- Cross pin in a tripod's foot tray. It anchors the rubber strap that holds the foot down, and braces the saddle that the foot stands on.
- Tray: nylon, with an 8.92 mm bore right through. Its two cheeks are 35 mm apart over their outer faces, with a 19 mm channel between them. The pin must stay put in it.
- Strap: two rubber eyes, each 11 mm wide, starting 0.5 mm outside the cheeks. From the cheek outward, each has a lip 7.3 mm long with a 6.2 mm bore, then a 9.2 mm recess. They are pushed on by hand, must turn freely and mustn't slip off.
- Strap pull: 35 N over both eyes.
- Foot: up to 430 N over the middle 12 mm.
- Rain and mud, and it's in plain sight.
- Yearly need: 6,000.

Even if the saddle gave no help, 430 N over a 19 mm span bends a 9 mm pin with about 20 MPa. Aluminium is ample, so it is turned from 6061-T6 and anodised against the weather.

At 9 mm it is 0.08 mm over the tray's bore, and a straight knurl near one end grips one cheek.

It is 61 mm long, so 13 mm stands out on each side. Just outside each cheek a neck 6 mm across and 8 mm long takes the lip of the strap's eye. Beyond it a 5 mm head at the full 9 mm keeps the eye on. The rubber stretches over the head and drops into the neck like a button, so no washer or clip is needed. The ends are chamfered by 0.9 mm, to start the pin in its bore and to lead the rubber on.

CAD program (FreeCAD, mm):

```python
"""Strap pin. Straight-knurled where it grips one cheek of the tray, 13 to 21 mm from one end; the knurl isn't drawn. The strap is buttoned over its ends into two necks."""

import FreeCAD as App
import Part
from FreeCAD import Vector

CHEEKS_W = 35
STRAP_PIN_D = 9
STRAP_PIN_L = 61
NECK_D = 6
NECK_L = 8
SIDES = (1, -1)


def make_rod(d, length):
    rod = Part.makeCylinder(d / 2, length)
    rims = [e for e in rod.Edges if isinstance(e.Curve, Part.Circle)]
    return rod.makeChamfer(d / 10, rims)


pin = make_rod(STRAP_PIN_D, STRAP_PIN_L)
for s in SIDES:
    base = Vector(0, 0, (STRAP_PIN_L + s * (CHEEKS_W + NECK_L) - NECK_L) / 2)
    neck = Part.makeCylinder(STRAP_PIN_D, NECK_L, base).cut(
        Part.makeCylinder(NECK_D / 2, NECK_L, base)
    )
    pin = pin.cut(neck)

result = pin
Part.show(result)
```
